Inside a robot arm, cable bundles are held at two places by metal clamps with the same opening. This part fills the opening and grips the cables without cutting their jackets.
- Opening: 26 mm wide and 18.5 mm high from its flat floor, with 5.5 mm radii at the two upper corners. One clamp is a plate 4 mm thick, the other a strap 14 mm wide.
- Bundle: flat, about 22 mm wide and 10 to 11 mm high, centred 9.5 mm above the floor.
- The cables already have plugs on when the part is fitted, so it can't be threaded over their ends.
- It has to resist the tugging of cables that twist and bend beyond the clamp, and traces of grease.
- Each arm takes two, so 600 a year.

The section is the same all the way through, so I cut it from 8 mm nitrile sheet; no mould is needed, and nitrile stands grease. At 8 mm it stands 2 mm proud on either side of the thin plate, which keeps the plate's edges off the cables.

The outline is 0.5 mm larger than the opening all round, 27 × 19.5 mm. The clamp therefore squeezes it, and that squeeze both holds the liner in place and closes it on the bundle. The hole is a slot of 22.4 × 11.6 mm before squeezing, just over the bundle's size, so that the cables go in without force.

A 1 mm slit runs from the slot down through the flat side. The liner opens there and goes on sideways over cables that already have their plugs. The sides of the clamp's opening then hold the slit shut: they press the liner from 27 to 26 mm, which takes up the slit's 1 mm.

The model, in build123d:

```python
"""Clamp liner. Slit, so that it opens over the harness. Its seat squeezes it onto the cables."""

from build123d import *

def rounded_polygon(plane, corners):
    """A sketch through (x, y, corner radius) points, listed anticlockwise."""
    with BuildSketch(plane) as sketch:
        Polygon(*[c[:2] for c in corners], align=None)
        for x, y, radius in corners:
            if radius:
                fillet(sketch.vertices().sort_by_distance((x, y, 0))[0], radius)
    return sketch.sketch


HARNESS_SECTION, LINER_T = (22.4, 11.6), 8
CLAMP_WINDOW, LINER_MIDDLE = (26, 18.5, 5.5), 9.5


def clamp_window(plane, oversize=0):
    """The opening of both clamps; its floor lies on y = 0."""
    half, top = CLAMP_WINDOW[0] / 2 + oversize, CLAMP_WINDOW[1] + oversize
    return rounded_polygon(plane, [(-half, -oversize, 0), (half, -oversize, 0), (half, top, CLAMP_WINDOW[2] + oversize), (-half, top, CLAMP_WINDOW[2] + oversize)])


with BuildPart() as piece:
    with BuildSketch():
        add(clamp_window(Plane.XY, 0.5))
        with Locations((0, LINER_MIDDLE)):
            SlotOverall(*HARNESS_SECTION, mode=Mode.SUBTRACT)
            Rectangle(1, CLAMP_WINDOW[1], align=(Align.CENTER, Align.MAX), mode=Mode.SUBTRACT)
    extrude(amount=LINER_T)

result = piece.part
```
